The lid of a grill basket has a tongue that lies over the handle. We need the sliding piece that holds the two together and stays on the handle for good.

Datum: the middle of the four 4 mm wires it surrounds. The handle's legs are at y = ±16, z = -2.8, the tongue's at y = ±16, z = +2.8; all run along x. The tongue springs upward with about 13 N, and some 20 N with a kilo of food in the basket. It should be pulled down without the wires being squeezed sideways more than necessary, and a gloved thumb must slide the piece with 20 N at most.

It goes on over the handle's rear loop, which is 36 mm wide and 4 mm thick. The grip, 34 mm wide and 19 mm high, is fitted after it and has to stop it. Everything is coated, with friction near 0.1. 50,000 a year.

An oval of 2.5 mm steel wire, 44.2 x 23.5 mm outside, made of four tangent arcs. Inside it is 39.2 mm wide, so it passes the 36 mm loop, and 18.5 mm high, so the 19 mm grip stops it.

The end arcs do the locking. Their 6.5 mm centre-line radius is placed so that the ring touches all four wires at about 60° from level. It then pulls tongue and handle together with more force than it wedges them inward. At 13 N of clamp each contact carries 6.5 / sin 60° = 7.5 N; four of them at a friction of 0.1 resist sliding with 3 N. Pushing the ring on over the sprung tip takes more, an estimated 15 N.

The tall middle arcs leave room above and below the wires. The wire is bent with inside radii of over 5 mm, twice its thickness, and butt welded shut before coating.

The part in FreeCAD (millimetres):

```python
"""Lock ring."""

from math import atan2, cos, pi, sin, sqrt

import FreeCAD as App
import Part
from FreeCAD import Vector

FRAME_D = 4
RING_D = 2.5
LEG_Y = 16
RING_SPAN = 5.6  # in the ring, from the handle's centre line to the tongue's
RING_END_R = 6.5
RING_HEIGHT = 21
RING_END_Y = LEG_Y - sqrt((RING_END_R - (RING_D + FRAME_D) / 2) ** 2 - (RING_SPAN / 2) ** 2)


def ring_path():
    """Four tangent arcs; a butt weld closes them."""
    half = pi / 2 - 2 * atan2(RING_HEIGHT / 2 - RING_END_R, RING_END_Y)
    y = RING_END_Y + RING_END_R * cos(half)
    z = RING_END_R * sin(half)
    points = [
        Vector(0, y, -z),
        Vector(0, RING_END_Y + RING_END_R, 0),
        Vector(0, y, z),
        Vector(0, 0, RING_HEIGHT / 2),
        Vector(0, -y, z),
        Vector(0, -RING_END_Y - RING_END_R, 0),
        Vector(0, -y, -z),
        Vector(0, 0, -RING_HEIGHT / 2),
        Vector(0, y, -z),
    ]
    return Part.Wire([Part.Arc(*points[i:i + 3]).toShape() for i in range(0, 8, 2)])


path = ring_path()
d = RING_D

first = path.Edges[0]
start = first.valueAt(first.FirstParameter)
normal = first.tangentAt(first.FirstParameter)
profile = Part.Wire([Part.Circle(start, normal, d / 2).toShape()])
wire = path.makePipeShell([profile], True, False)

result = wire
Part.show(result)
```
